A 3 kg battery pack stands on the deck of a travelling robot, and this part has to give it a flat seat and keep it from sliding. The pack is 180 mm across the robot, 90 mm along the travel and 130 mm high.

Measure from the middle of the pack's place on the deck. M4 threads lie 104 mm to each side across, and 14 mm before and behind. A separate strap holds the pack down; its feet, 48 mm wide, share these screws and lie on top of this part. The deck has two openings under the pack, 52 mm across by 60 mm along, centred 39 mm to each side.

When the robot hits its end stop, the pack pushes along the travel with 260 N. Frame posts leave 120 mm to each side across; along the travel there are 60 mm each way. Dry inside the body. 100 a year.

The push comes along the travel, so I need a lip before and behind the pack and nothing at its ends. That makes a plain channel: 1.5 mm 5052 sheet, laser-cut, two bends, no coating in the dry body.

A bend has a radius inside, and a pack that stands on it rocks. The channel is therefore 93 mm wide inside. Its R1.5 bends begin just beside the pack's 90 mm, so the floor is flat under the whole width and covers the deck's openings.

The lips are 16 mm high overall. If the pack leans on a lip's top edge with 260 N, the lip bends with 260 × 13 / 67.5 = 50 MPa over the pack's 180 mm, well under the sheet's yield.

At 224 mm long, the floor runs past the pack under the strap's feet and stays 8 mm from the posts. Four 4.5 mm holes pass the shared screws.

CAD program (FreeCAD, mm):

```python
"""Battery tray. A channel whose floor is flat over the battery's whole width; the bends begin beside it."""

import math

import FreeCAD as App
import Part
from FreeCAD import Vector

SKIN = 1.5
BATTERY = (180, 90, 130)
STRAP_SCREW = (104, 14)
CLEAR = {2.5: 2.9, 3: 3.4, 4: 4.5, 5: 5.5, 6: 6.6, 8: 9}


def four(a, b):
    return [(-a, -b), (a, -b), (a, b), (-a, b)]


def drilled(d, depth):
    """A plain hole along -z."""
    return Part.makeCylinder(d / 2, depth, Vector(0, 0, -depth))


half, lip = BATTERY[1] / 2 + 2 * SKIN, 16
width = 2 * STRAP_SCREW[0] + 16
outer, inner = 2 * SKIN, SKIN  # bend radii
flat = half - outer


def point(x, z):
    return Vector(x, -width / 2, z)


def line(*points):
    return Part.makePolygon([point(x, z) for x, z in points]).Edges


def arc(x, radius, start, end):
    """A bend about the centre at x, between two angles."""
    angles = [math.radians(a) for a in (start, (start + end) / 2, end)]
    return Part.Arc(*[point(x + radius * math.cos(a), outer + radius * math.sin(a)) for a in angles]).toShape()


profile = Part.Wire([
    *line((-flat, 0), (flat, 0)),
    arc(flat, outer, -90, 0),
    *line((half, outer), (half, lip), (half - SKIN, lip), (half - SKIN, outer)),
    arc(flat, inner, 0, -90),
    *line((flat, SKIN), (-flat, SKIN)),
    arc(-flat, inner, 270, 180),
    *line((SKIN - half, outer), (SKIN - half, lip), (-half, lip), (-half, outer)),
    arc(-flat, outer, 180, 270),
])
tray = Part.Face(profile).extrude(Vector(0, width, 0))

hole = drilled(CLEAR[4], SKIN)
tray = tray.cut([hole.translated(Vector(y, x, SKIN)) for x, y in four(*STRAP_SCREW)])

result = tray
Part.show(result)
```
